In winter the entrance of a nest box is shut from inside. Design the piece that turns to cover it. Datum is its pivot, on the gable's inner face, in mm right and up as seen from outside.

- Entrance: 32 mm diameter, centred at (8.8, 32.8).
- Pivot: a fixed sleeve, 6 mm in diameter and 8 mm long, with a washer on its end. An O-ring with a 2.5 mm cord sits on the sleeve under the washer and should be squeezed by about a fifth to act as a brake.
- Stops: pegs of 6 mm diameter, standing 6 mm high, at (-12.5, 21.2) when shut and (51.9, -9.7) when open, 70 degrees apart.

Shut, it covers the entrance wholly; open, it leaves it wholly clear. An owner may push it against a stop with 50 N. The air is damp. 10,000 a year.

The entrance's centre is 34 mm from the pivot, so I put a disc on an arm of that length. The disc's radius is 19 mm, 3 mm more than the entrance's all round. The hub's radius is 8 mm, and straight flanks join the two. One flank meets the shut peg and the disc's edge meets the open one. Open, the nearest flank clears the entrance by 2.5 mm.

The thickness sets the brake. On an 8 mm sleeve, a 6 mm plate leaves 2 mm for the 2.5 mm cord, a squeeze of 20%. If damp swells the plate by 0.25 mm, the squeeze becomes 30%, and it still turns. But plywood sold as 6 mm can be 0.5 mm thinner, which would leave the cord no squeeze, and the shut disc, leaning 15 degrees towards open, could fall. So 6.5 mm sheet must be sanded down to within 0.1 mm of 6 mm, which keeps the squeeze at 16 to 24% dry and at most 34% damp. The hole is 6.3 mm, free on the 6 mm sleeve.

I choose exterior plywood. In solid wood some of the outline would be short grain, which could split at the hub or where 50 N meets a peg. It is drilled and routed from sheet and left unpainted, so nothing sticks.

The part in OpenSCAD (millimetres):

```openscad
// Shutter, with its pivot at the origin and its arm drawn straight up, along Y.
//
// Seen from outside, the arm leans 15 degrees to the right of this when shut and 85 when open.

$fn = 96;

SHUTTER_R = 19;
SHUTTER_HUB = 8;
SHUTTER_ARM = 34;
SHUTTER_THICK = 6;
SHUTTER_HOLE = 6.3;

linear_extrude(SHUTTER_THICK)
    difference() {
        hull() {
            translate([0, SHUTTER_ARM]) circle(SHUTTER_R);
            circle(SHUTTER_HUB);
        }
        circle(d = SHUTTER_HOLE);
    }
```
